Close the outer end of a bearing hub on a robot's elbow. Behind the opening are a tapered bearing, its locknut and the end of the pin, all packed with grease.

- Hub: aluminium, 150 outside, bored 94.95. Its end face is the datum.
- The pin ends level with that face; the locknut, 80 across, ends 3 mm below it.
- Grease is pumped in behind the cover at about 1 bar.
- An iron rod swings past outside the hub and comes to 84 mm from the hub's axis.
- The arm carries this part about, so weight counts.
- Must come off to reach the locknut. Dust and splashes outside.
- 200 a year.

One bar on a 95 mm circle is 7,090 mm² × 0.1 MPa = 710 N, so strength hardly matters and weight does. I turn the cap from 6061 aluminium, which also expands with the hub.

A spigot of 94.91, 4 deep, centres it with 0.04 of play, so it comes out by hand. The flange is 140 across and 8 thick: it covers most of the hub's face and stays 14 mm inside the path of the rod. Four M6 on a 124 circle hold it, with 180 N each from the grease.

The middle is hollowed to 86, up to 10 mm above the hub's face. That clears locknut and pin, and leaves room for fresh grease to reach the bearing. The raised crown is 108 across, so the screw heads have a flat seat outside it.

The model, in CadQuery:

```python
"""Hub cap."""

import cadquery as cq

LEAD_IN = 1
SLIP = 0.04                      # off the diameter of a spigot or shank that slides in
PRESS = 0.05                     # on the diameter of a bush that is pressed in, or off the bore for a bearing's outer ring
CLEARANCE = {3: 3.4, 4: 4.5, 5: 5.5, 6: 6.6, 8: 9, 10: 11, 12: 13.5, 16: 17.5, 20: 23}

BELL_BEARING = (60, 95, 23)
SPIGOT = (BELL_BEARING[1] - PRESS - SLIP) / 2

HUB_CAP = [
    (0, 10),
    (86 / 2, 10),
    (86 / 2, -4 + LEAD_IN),
    (86 / 2 + LEAD_IN, -4),
    (SPIGOT - LEAD_IN, -4),
    (SPIGOT, -4 + LEAD_IN),
    (SPIGOT, 0),
    (140 / 2 - LEAD_IN, 0),
    (140 / 2, LEAD_IN),
    (140 / 2, 8 - LEAD_IN),
    (140 / 2 - LEAD_IN, 8),
    (108 / 2, 8),
    (108 / 2, 18 - LEAD_IN),
    (108 / 2 - LEAD_IN, 18),
    (0, 18),
]

result = (
    cq.Workplane("XZ")
    .polyline(HUB_CAP)
    .close()
    .revolve(360, (0, 0, 0), (0, 1, 0))
    # screw holes
    .copyWorkplane(cq.Workplane("XY", origin=(0, 0, 8)))
    .polarArray(124 / 2, 20, 360, 4)
    .hole(CLEARANCE[6], 9)
)
```
